At each end of a pneumatic axis two small clamps and their screws stand open on top of the barrel. They need a cover against knocks and dust.

Measure lengths from the end cap's inner face, and heights from the steel band on the barrel, which is 17 mm wide.

- Clamps: 13 mm wide, 6 mm long and 2 mm high, centred at 3.8 and 10.2.
- Screw heads: 4.5 mm in diameter, from height 2 to 4.5. Nothing else is there to hold on to.
- The moving yoke stops 19.5 from the cap, on rubber that gives a little. It must not touch.
- Height: 12 mm at most.
- It comes off by hand for service.
- Indoors, 5 to 50 °C. Yearly need: 2,000.

The only hold is the two screw heads, so the cover pushes onto them. Inside is a boss with two 4.6 mm sockets. In each, four small ribs stand in to 4.2 mm and are crushed by the 4.5 mm head. That grips without needing a close tolerance on the moulding.

PA6 is tough enough for the ribs and for knocks. At 2,000 a year a simple two-part mould pays, parting at the rim, with 1.5° of draft and 1.4 mm walls. Only the boss is thinner, 0.7 mm beside the sockets, and the wall toward the cap, 1.15 mm where the first socket cuts into it. The sockets, 3.8 mm deep, are straight.

The cover is 18.3 mm long and ends 18.5 mm from the cap, which leaves 1 mm to the yoke at the end of its stroke for the rubber's give. At 17.5 mm it is just wider than the band. It is 7.3 mm high, with bevelled shoulders and a round, raked nose. The wall toward the cap is cut away to height 2.1, because the first clamp reaches to within 0.8 mm of the cap. The whole wall stands 0.2 mm off the cap. Without that, the feet left on both sides of the opening would touch the cap with no play, though the screw heads already place the cover.

The model, in build123d:

```python
"""Clamp cover. x = 0 is the end cap's inner face, with the barrel toward -x; z = 0 is the top of the steel band."""

import math
from build123d import *

LEAD = 0.3  # lead-in at the ribs' ends
CLAMP_X = (-10.2, -3.8)  # screws of the two clamps
CLAMP_W = 13
HOOD_L, HOOD_W, HOOD_H, HOOD_TOP_W = 18.5, 17.5, 7.3, 11  # clamp cover; its length counts from the cap
HOOD_SHOULDER, HOOD_NOSE_R, HOOD_RAKE = 4.8, 16, 4
HOOD_WALL, HOOD_BOSS_W, HOOD_CLEAR, HOOD_SOCKET_D = 1.4, 6, 2.1, 4.6
HOOD_RIBS, HOOD_RIB_D, HOOD_GRIP_D = 4, 0.8, 4.2  # crush ribs that grip the screws' heads
HOOD_PLAY = 0.2  # to the cap, as the screws' heads place the cover
DRAFT = 1.5
UP = (Align.CENTER, Align.CENTER, Align.MIN)
DOWN = (Align.CENTER, Align.CENTER, Align.MAX)
MINUS_X = (-1, 0, 0)
MINUS_Z = (0, 0, -1)


def tan(angle):
    return math.tan(math.radians(angle))


def facing(at, way):
    """A place on a face, with z along its outward normal."""
    return Location(Plane(origin=at, z_dir=way))


def hole(d, depth, lead=0):
    """Cuts a hole below each active location, with a lead-in at its mouth."""
    Cylinder(d / 2, depth, align=DOWN, mode=Mode.SUBTRACT)
    if lead:
        Cone(d / 2, d / 2 + lead, lead, align=DOWN, mode=Mode.SUBTRACT)


def outline(plane, points):
    """A sketch of one polygon."""
    with BuildSketch(plane) as sketch:
        with BuildLine():
            Polyline(*points, close=True)
        make_face()
    return sketch.sketch


def mirrored(points):
    """The half outline of (u, v) points, and its image about u = 0."""
    return [*points, *[(-u, v) for u, v in reversed(points)]]


CLAMP_PITCH, CLAMP_MID = CLAMP_X[1] - CLAMP_X[0], sum(CLAMP_X) / 2


def hood(wall):
    """The clamp cover's outside, or with a wall the room in it: bevelled shoulders and a round, raked nose."""
    half, high = HOOD_W / 2 - wall, HOOD_H - wall
    shoulder = HOOD_SHOULDER - wall / 2
    with BuildPart() as body:
        extrude(outline(Plane.YZ, mirrored([(half, 0), (half - shoulder * tan(DRAFT), shoulder), (HOOD_TOP_W / 2 - wall / 3, high)])), HOOD_L, dir=MINUS_X)
        with BuildPart(mode=Mode.INTERSECT):
            with Locations((HOOD_NOSE_R - HOOD_L, 0, 0)):
                Cone(HOOD_NOSE_R - 1.15 * wall, HOOD_NOSE_R - HOOD_RAKE - 1.15 * wall, HOOD_H, align=UP)
        split(bisect_by=Plane(origin=(-HOOD_PLAY - wall, 0, 0), z_dir=(-1, 0, -tan(DRAFT))))
    return body.part


with BuildPart() as cover:
    add(hood(0))
    with BuildPart(mode=Mode.SUBTRACT):
        add(hood(HOOD_WALL))
        with BuildSketch(Plane(origin=(CLAMP_MID, 0, HOOD_CLEAR))):  # boss for the sockets
            SlotCenterToCenter(CLAMP_PITCH, HOOD_BOSS_W)
        extrude(amount=HOOD_H, taper=-DRAFT, mode=Mode.SUBTRACT)
    mouth = mirrored([(CLAMP_W / 2 + 0.5, 0), (CLAMP_W / 2 + 0.4, HOOD_CLEAR)])  # open toward the cap
    extrude(outline(Plane.YZ, mouth), 2 * HOOD_WALL, dir=MINUS_X, mode=Mode.SUBTRACT)
    with Locations(*[facing((x, 0, HOOD_CLEAR), MINUS_Z) for x in CLAMP_X]):
        deep = HOOD_H - HOOD_WALL - HOOD_CLEAR
        hole(HOOD_SOCKET_D, deep)
        with PolarLocations((HOOD_GRIP_D + HOOD_RIB_D) / 2, HOOD_RIBS, 45):
            with Locations((0, 0, -LEAD)):
                Cone(HOOD_RIB_D / 2, HOOD_RIB_D / 8, LEAD, align=UP)
                Cylinder(HOOD_RIB_D / 2, deep, align=DOWN)

result = cover.part
```
